- Holds a gear motor inside a robot's sealed motor box and lets it shift to tension its chain.
- Motor: 1.7 kg, 52 mm in diameter; centring boss 32 mm across and 3 high; 12 mm shaft; four M5 threads on a 40 mm circle, two of them on the line of the shift.
- Box wall: 3 mm sheet. Four M5 screws come through it from outside, at ±20.5 along the shift and ±14.15 across. Their slots are 5.5 mm wide and the shaft's slot is 14; all allow 5.5 mm of shift either way.
- A rubber frame, 2 mm thick, seals plate to wall and wants a squeeze of about a fifth. No slot may open past the seal at any setting.
- The plate enters through a window 84 x 100 mm.
- Load: chain pull 342 N, 15.5 mm outside the wall's inner face; 6.3 N m.
- 160 a year.

The plate has to clamp metal to metal, or the chain would work it loose, and still seal. So it gets a raised land that meets the wall, with the rubber frame round it. The land is 1.6 mm high, which squeezes 2 mm of rubber by a fifth.

Its length follows from the slots. A screw slot reaches 28.75 mm from the middle; with the plate shifted 5.5 mm the other way that is 34.25. The land is 70 x 53 mm, so 35 mm just covers it. The whole plate is 78 x 62 mm and passes the window.

I use 8 mm 6061-T6, cut to outline and then milled. One side has a 32.1 mm recess, 3.2 deep, which centres the motor. On the other the motor's screws are countersunk 0.2 mm below the land, so that it lies flat. The clamp screws are threaded through the full 8 mm.

The rubber frame doesn't close every way in. Water that enters the wall's slots can still follow the clamp screws' threads, or pass the shaft's and motor screws' holes and creep out between motor and plate. So the clamp screws go in with a thread locker that also seals, put on afresh whenever they have been slackened, and the motor's face is bedded in flange sealant.

CAD program (CadQuery, mm):

```python
"""Motor plate. Takes the gearbox's boss and screws. Its land is clamped to the motor box, and covers the slots there at every setting"""

import cadquery as cq

CLEAR = {2.5: 2.9, 3: 3.4, 4: 4.5, 5: 5.5, 6: 6.6, 8: 9, 10: 11}  # clearance holes
SUNK_HEAD = 2.24  # ISO 10642: across, in diameters
KEY_SLOT_PITCH = 28.3
MOTOR_BOSS = 32
MOTOR_BOSS_L = 3
MOTOR_CIRCLE = 40
MOTOR_CLAMPS = (41, KEY_SLOT_PITCH)
SHAFT_HOLE = 14
MOTOR_PLATE, MOTOR_LAND, MOTOR_PLATE_T, MOTOR_SINK = (78, 62), (70, 53), 8, 0.2  # the gasket lies round the land
MOTOR_LAND_H = 1.6

land = (
    cq.Workplane("XY")
    .box(*MOTOR_LAND, MOTOR_PLATE_T, centered=(True, True, False))
    .edges("|Z")
    .fillet(3)
)

plate = (
    cq.Workplane("XY")
    .box(*MOTOR_PLATE, MOTOR_PLATE_T - MOTOR_LAND_H, centered=(True, True, False))
    .edges("|Z")
    .fillet(7)
    .union(land)
    .faces("<Z")
    .workplane(origin=(0, 0, 0))
    .cboreHole(SHAFT_HOLE, MOTOR_BOSS + 0.1, MOTOR_BOSS_L + 0.2)
    .faces(">Z")
    .workplane(origin=(0, 0, 0))
    .polarArray(MOTOR_CIRCLE / 2, 0, 360, 4)
    .cskHole(CLEAR[5], SUNK_HEAD * 5 + 2 * MOTOR_SINK, 90)
    .faces(">Z")
    .workplane(origin=(0, 0, 0))
    .rarray(*MOTOR_CLAMPS, 2, 2)
    .hole(5)  # M5
)

result = plate
```
